- Clamps a loose cover onto a comb rack by hand, without tools, and serves as a finger grip for lifting the rack. In storage, the tank's lid rests on it.
- Datum: the rack's top face, on the axis of the knob's hole.
- The rack is 8 mm thick acrylic, tapped M4 right through. At the hole it is a strip only 8 mm wide, with the hole in its middle.
- The cover is a 1.5 mm acrylic sheet with a 4.3 mm hole.
- The lid must lie level at 13.5 mm, where a rail at the rack's other end also carries it.
- Pulling the combs from a gel takes an estimated 7 N, shared by the rail and one knob: about 3.5 N upward. Someone leaning on the stored lid may put 30 N down on one knob.
- Splashes of buffer, 50 °C at most, warm water with mild detergent.
- 600 a year.

The lid fixes the height: 13.5 mm less the 1.5 mm cover leaves a 12 mm head. Its edges are rounded at 3.5 mm, which keeps a 5 mm flat on top for the lid.

The head is 12 mm across for the fingers, but its neck is only 6 mm. That keeps the clamping shoulder over the rack's 8 mm strip, where a 12 mm shoulder would overhang both edges. The neck widens at 45° into the head, so fingertips lift on a slope and don't depend on friction.

A 30 N lean presses the shoulder on the cover with 30 / (π/4 x (6² - 4.3²)) = 2.2 MPa, which is little for either plastic.

The 4 mm stem is 9.5 mm long: 1.5 mm through the cover, then M4 thread through the rack's full 8 mm, ending flush below. The thread must run on up into the cover's hole, to within 1 mm of the shoulder: if it stopped at the rack's face, the plain stem would jam there and leave a cover slightly under 1.5 mm loose. A 0.6 mm chamfer starts it in the hole.

I turn head and stem in one piece from acetal rod. It threads cleanly and can't rust in buffer, and 600 a year wouldn't repay a mould.

The model, in build123d:

```python
"""Knob. z = 0 is its shoulder, which lies on the cover, 1.5 mm above the rack's top face."""

from build123d import *

EDGE = 0.6                          # chamfer on turned pieces
DOWN = (Align.CENTER, Align.CENTER, Align.MAX)
KNOB_D = 12
KNOB_H = 12
KNOB_R = 3.5
KNOB_NECK = 6
KNOB_WAIST = 2.5
KNOB_BELLY = KNOB_WAIST + (KNOB_D - KNOB_NECK) / 2
STEM_D = 4
STEM_L = 9.5

with BuildPart() as knob:
    with BuildSketch(Plane.XZ) as half:
        Polygon((0, 0), (KNOB_NECK / 2, 0), (KNOB_NECK / 2, KNOB_WAIST), (KNOB_D / 2, KNOB_BELLY),
                (KNOB_D / 2, KNOB_H), (0, KNOB_H), align=None)
        fillet(half.vertices().group_by(Axis.X)[-1], KNOB_R)
    revolve(axis=Axis.Z)
    Cylinder(STEM_D / 2, STEM_L, align=DOWN)
    chamfer(knob.edges().sort_by(Axis.Z)[0], EDGE)

result = knob.part
```
